Behind the smoked visor of a toy robot's face, a mask must make each light read as a separate dot, carry the circuit board and keep the visor in place. Datum: the head's split plane, with an origin 0.75 mm below the visor's centre. The visor's rear rim lies 29 mm forward; its window is 62 mm wide and 57.5 mm high, from 28 mm below the origin to 29.5 mm above it, with an opening 1.3 mm inside that outline. The board is 48 mm wide, 46 mm high and 1.6 mm thick. Its front face is at 25 mm, with fixing holes for 2 by 6 mm tapping screws at (19.5, 18.5) and (−19.5, −18.5) mm. It has two eyes of 4 by 3 lights at 3.6 mm pitch, centred at (±14.5, 5), and a mouth of five lights 4 mm apart, curving from −12 in the middle to −9.2 at its ends. An infrared receiver sits at (0, 16). The rear head shell offers 3.4 mm sockets at (±27, ±10), with floors 3 mm behind the split. 100,000 a year.

Stray light is the main problem, so the mask is moulded in black ABS: a 1.5 mm plate, 2.45 mm in front of the board, with a 2.2 mm hole before each of the 29 lights. The receiver gets a 7.5 mm hole for a wide view.

The plate reaches 0.2 mm past the window's outline and bears on the visor's rim. Four 3.2 mm legs run back to the sockets. From plate face to leg end is 31.9 mm in a space of 32.0 mm, so closing the head traps visor, mask and board without a screw for the visor. A ridge 1.2 mm high enters the visor's opening with 0.25 mm of play and centres the two.

Two 4.2 mm bosses at opposite corners hold the board. They run on through the plate by 2 mm, which gives pilot holes 5 mm deep for the screws. Legs and bosses all point along the pull, so a plain two-part mould makes it.

CAD program (build123d, mm):

```python
"""LED mask. A black plate with a hole before each dot. It carries the face board, and its legs stand on the head's rear half.
X runs across, Y up from the ground and Z forward from the head's split plane; the datum's origin is at Y = 358."""

import math
from build123d import *

DRAFT = 1
RIB_DRAFT = 0.6
BELOW, ABOVE = -4, 50  # a slab's heights if none are given; each slab here gives its own
PILOT_D = 1.6
BOSS_D = 4.2
VISOR_SIDE = [(0, 330, 300), (29.5, 331, 16), (31, 358, 200), (29.5, 386, 17), (0, 387.5, 200)]
VISOR_Z = 358
VISOR_BASE = 29
MASK_LEGS, MASK_LEG_D, MASK_T = [(s * 27, VISOR_Z + z) for s in (1, -1) for z in (10, -10)], 3.2, 1.5
FACE_BOARD_TOP = 25
FACE_SCREWS = [(s * 19.5, s * 18.5) for s in (1, -1)]
DOT_PITCH, EYE_X, EYE_Z, DOT_D = 3.6, 14.5, 5, 2.2
FACE_DOTS = [(s * EYE_X + (i - 1.5) * DOT_PITCH, EYE_Z + j * DOT_PITCH) for s in (-1, 1) for j in (1, 0, -1) for i in range(4)] + [(4 * i, -12 + 0.7 * i * i) for i in range(-2, 3)]
RECEIVER_AT, RECEIVER_HOLE = (0, 16), 7.5


def tan(angle):
    return math.tan(math.radians(angle))


def both(half):
    """A whole outline from its +x side."""
    whole = half + [(-x, y, r) for x, y, r in reversed(half) if x]
    return [c for c in whole if c[0] or c[2]]


def outline(corners, grow=0.0, z=0.0):
    """The closed wire round corners (x, y, radius), grown outward."""
    points = [Vector(c[0], c[1], z) for c in corners]
    pairs = list(zip(points, points[1:] + points[:1]))
    sense = math.copysign(1, sum(a.cross(b).Z for a, b in pairs))
    ways = [(b - a).normalized() for a, b in pairs]
    turns = [math.atan2(ways[k - 1].cross(w).Z, ways[k - 1].dot(w)) * sense for k, w in enumerate(ways)]
    legs = [c[2] * abs(math.tan(t / 2)) for c, t in zip(corners, turns)]
    room = [min(1, 0.9 * (b - a).length / (legs[k] + legs[(k + 1) % len(legs)] + 1e-9)) for k, (a, b) in enumerate(pairs)]
    ends = []
    for k, point in enumerate(points):
        before, after, half = ways[k - 1], ways[k], turns[k] / 2
        out = (before + after).cross(Vector(0, 0, sense)).normalized()
        point += out * (grow / math.cos(half))
        if not corners[k][2] or abs(half) < 1e-3:
            ends.append([point])
            continue
        r = max(corners[k][2] * min(room[k - 1], room[k]) + math.copysign(1, half) * grow, 0.2)
        leg = r * abs(math.tan(half))
        ends.append([point - before * leg, point - out * math.copysign(r / math.cos(half) - r, half), point + after * leg])
    edges = []
    for here, following in zip(ends, ends[1:] + ends[:1]):
        edges += [Edge.make_three_point_arc(*here)] if len(here) == 3 else []
        edges.append(Edge.make_line(here[-1], following[0]))
    return Wire(edges)


def slab(corners, z0=BELOW, z1=ABOVE, draft=DRAFT, grow=0.0, true_at=None):
    """The outline raised from z0 to z1. It narrows upward by the draft, and has its sizes at the height true_at (z0 if left out)."""
    if not draft:
        return Solid.extrude(Face(outline(corners, grow, z0)), (0, 0, z1 - z0))
    true_at = z0 if true_at is None else true_at
    low, high = (outline(corners, grow - (z - true_at) * tan(draft), z) for z in (z0, z1))
    if any(r for _, _, r in corners):
        return Solid.make_loft([low, high], ruled=True)
    sides = [Face(Wire.make_polygon([a @ 0, a @ 1, b @ 1, b @ 0])) for a, b in zip(low.edges(), high.edges())]
    return Solid(Shell([Face(low), *sides, Face(high)])).fix()


def pin(at, d, z0, z1, draft=0.0):
    """A round of diameter d at z0 that narrows toward z1 by the draft."""
    plane = Plane((at[0], at[1], z0), z_dir=(0, 0, z1 - z0))
    if not draft:
        return Solid.make_cylinder(d / 2, abs(z1 - z0), plane)
    return Solid.make_cone(d / 2, d / 2 - abs(z1 - z0) * tan(draft), abs(z1 - z0), plane)


def turned(profile, at=(0, 0)):
    """A solid of revolution about Z from (radius, height) points, closed along the axis."""
    points = [(0, profile[0][1]), *profile, (0, profile[-1][1])]
    face = Face(Wire.make_polygon([(r, 0, z) for r, z in points]))
    return Pos(*at) * Solid.revolve(face, 360, Axis.Z)


def pilot(at, z0, z1):
    return pin(at, PILOT_D + abs(z1 - z0) * tan(RIB_DRAFT), z0, z1, RIB_DRAFT)


top = VISOR_BASE - 0.05
with BuildPart() as mask:
    add(slab(both(VISOR_SIDE), top - MASK_T, top, grow=0.2))
    add(slab(both(VISOR_SIDE), top - 0.5, top + 1.2, grow=-1.55).cut(slab(both(VISOR_SIDE), top - 1, top + 2, 0, -2.7)))
    add([pin(at, MASK_LEG_D, -2.95, top - 0.5, -RIB_DRAFT) for at in MASK_LEGS])
    add([turned([(BOSS_D / 2, FACE_BOARD_TOP), (BOSS_D / 2 + 0.05, top - 1), (BOSS_D / 2 - 0.05, top + 2)], (x, VISOR_Z + z)) for x, z in FACE_SCREWS])
    with BuildSketch(Plane.XY.offset(FACE_BOARD_TOP)):
        for places, d in ((FACE_DOTS, DOT_D), ([RECEIVER_AT], RECEIVER_HOLE)):
            with Locations([(x, VISOR_Z + z) for x, z in places]):
                Circle(d / 2)
    extrude(amount=10, mode=Mode.SUBTRACT)
    add([pilot((x, VISOR_Z + z), FACE_BOARD_TOP, top + 1.1) for x, z in FACE_SCREWS], mode=Mode.SUBTRACT)

result = mask.part
```
